Design the outer body of a tap collet. It holds the clutch together, and operators grip it with oily hands. Distances run forward from the chuck's nose, on which its rear face bears.
- Drive ring: 31.55 mm across, 8.5 mm long, its rear shoulder at 2 mm, fixed for good. A 25.5 mm hub passes out behind. It goes in from the front.
- Nine 4.763 mm balls, centres at radius 13.33 mm, 9.4 to 10.3 mm forward, bear outward on the body.
- Washer 31.5 mm and springs 30.5 mm across, sliding freely.
- Nut: M33 × 1, 6.5 mm long with 0.7 mm end chamfers. Its rear end sits at 19.45 mm and must stop 0.8 mm further in.
- Nut lock: a 1 mm wire leg at 23.6 mm, entering one of eight notches. Sixteen settings a turn are wanted.
- Spring thrust up to 1,180 N, feed push 300 N.
- Room: 45 mm across.

The balls roll and press on the bore, so 20MnCr5, turned from tube, hardened and ground.

Everything loads from the front: through the thread, along a 32 mm bore and up to a 31.5 mm seat. The seat is 0.05 mm tight on the ring and smaller than the thread's core of 31.9 mm. A 2 mm lip with a 25.7 mm bore takes the thrust.

The thread relief ends in a 45 degree cone, which catches the nut's chamfer after 0.8 mm.

Two 1.3 mm holes, 67.5 degrees apart, stand one and a half notches from each other and so give the sixteen settings. They open into a round groove for the lock wire. About 0.65 mm of wall is left between groove and thread; 1,180 N over that ring is 17 MPa.

A band of raised diamonds, 0.3 mm high, gives grip. The body is 37 mm across.

CAD program (CadQuery, mm):

```python
"""Casing. Its front end is at z = 0; its rear face, on the chuck's nose, is at z = 26."""

import cadquery as cq

SEAM = 0.2
RELIEF_DEPTH, RELIEF_R = 0.2, 0.6  # at ground shoulders
CASING_D = 37
CASING_L = 26
CASING_CHAMFER = 0.5
BAND_L, WAIST_D, NOSE_D, LIP_BORE = 13, 36, 35.4, 25.7
KNURL_D, KNURL_Z, KNURL_L = 36.8, 4, 6.6
KNURL_PITCH, KNURL_DEPTH, KNURL_TEETH, KNURL_ROWS, KNURL_FLANK = 1.2, 0.3, 96, 6, 40
WIRE_GROOVE_Z, WIRE_GROOVE_R, WIRE_GROOVE_D = 2.4, 0.75, 34.4
LIP_T, SEAT_D, SEAT_LEAD, RELIEF_W, CASING_BORE = 2, 31.5, 1, 2, 32
THREAD_D = 33
THREAD_L = 5
THREAD_RELIEF_D, THREAD_RELIEF_W = 33.3, 1.5  # its 45 degree end stops the nut while the clutch can still slip
LOCK_HOLE_D, LEG_ANGLE, SECOND_HOLE = 1.3, 45, 67.5  # the second hole gives half steps
RING_T = 8.5
KNURL_END, BAND_Z, LIP_Z = KNURL_Z + KNURL_L, CASING_L - BAND_L, CASING_L - LIP_T
KNURL_ROW = KNURL_L / (KNURL_ROWS + 0.5)
STOP_Z = THREAD_L + THREAD_RELIEF_W
LOCK_HOLE_ANGLES = LEG_ANGLE, LEG_ANGLE + SECOND_HOLE


def knurl_tooth():
    """One diamond of the knurl, pointing along x; its foot sinks into the round below it."""
    half_width, half_length, foot = 0.95 * KNURL_PITCH / 2, 0.95 * KNURL_ROW, 0.02
    return (
        cq.Workplane("YZ", origin=(-foot, 0, 0))
        .polyline([(half_width, 0), (0, half_length), (-half_width, 0), (0, -half_length)])
        .close()
        .extrude(KNURL_DEPTH + foot, taper=KNURL_FLANK)
        .val()
    )


r, nose, knurl, waist = (d / 2 for d in (CASING_D, NOSE_D, KNURL_D, WAIST_D))
lip, seat, bore, thread, run_out = (d / 2 for d in (LIP_BORE, SEAT_D, CASING_BORE, THREAD_D, THREAD_RELIEF_D))
root, relief, tooth = knurl - KNURL_DEPTH, seat + RELIEF_DEPTH, knurl_tooth()
rows = [
    cq.Location((0, 0, KNURL_Z + (k + 0.75) * KNURL_ROW), (0, 0, 1), 180 * k / KNURL_TEETH)
    for k in range(KNURL_ROWS)
]

casing = (
    cq.Workplane("XZ")
    .moveTo(thread + SEAM, 0)
    .lineTo(nose - CASING_CHAMFER, 0)
    .lineTo(nose, CASING_CHAMFER)
    .lineTo(nose, KNURL_Z - knurl + nose)
    .lineTo(root, KNURL_Z - KNURL_DEPTH)
    .lineTo(root, KNURL_END + KNURL_DEPTH)
    # waist and band
    .lineTo(waist, KNURL_END + knurl - waist)
    .lineTo(waist, BAND_Z - r + waist)
    .lineTo(r, BAND_Z)
    .lineTo(r, CASING_L - CASING_CHAMFER)
    .lineTo(r - CASING_CHAMFER, CASING_L)
    .lineTo(lip + SEAM, CASING_L)
    .lineTo(lip, CASING_L - SEAM)
    .lineTo(lip, LIP_Z + CASING_CHAMFER)
    .lineTo(lip + CASING_CHAMFER, LIP_Z)
    .lineTo(relief - RELIEF_R, LIP_Z)
    .tangentArcPoint((relief, LIP_Z - RELIEF_R), relative=False)
    .lineTo(relief, LIP_Z - RELIEF_W + SEAT_LEAD)
    # the drive ring's seat
    .lineTo(seat, LIP_Z - RELIEF_W)
    .lineTo(seat, LIP_Z - RING_T)
    .lineTo(bore, LIP_Z - RING_T - SEAT_LEAD)
    # the nut's stop
    .lineTo(bore, STOP_Z + run_out - bore)
    .lineTo(run_out, STOP_Z)
    .lineTo(run_out, THREAD_L)
    .lineTo(thread, THREAD_L)
    .lineTo(thread, SEAM)
    .close()
    .revolve(360, (0, 0, 0), (0, 1, 0))
)

wire_groove = (
    cq.Workplane("XZ")
    .moveTo(WIRE_GROOVE_D / 2 + WIRE_GROOVE_R, WIRE_GROOVE_Z)
    .circle(WIRE_GROOVE_R)
    .revolve(360, (0, 0, 0), (0, 1, 0))
)
casing = casing.cut(wire_groove)

lock_hole = cq.Workplane("YZ", origin=(r / 2, 0, WIRE_GROOVE_Z)).circle(LOCK_HOLE_D / 2).extrude(r)
for angle in LOCK_HOLE_ANGLES:
    casing = casing.cut(lock_hole.rotate((0, 0, 0), (0, 0, 1), angle))

teeth = (
    cq.Workplane("XY")
    .pushPoints([
        row * cq.Location((0, 0, 0), (0, 0, 1), 360 * i / KNURL_TEETH) * cq.Location((root, 0, 0))
        for row in rows
        for i in range(KNURL_TEETH)
    ])
    .eachpoint(lambda spot: tooth.moved(spot))
)

result = casing.union(teeth)
```
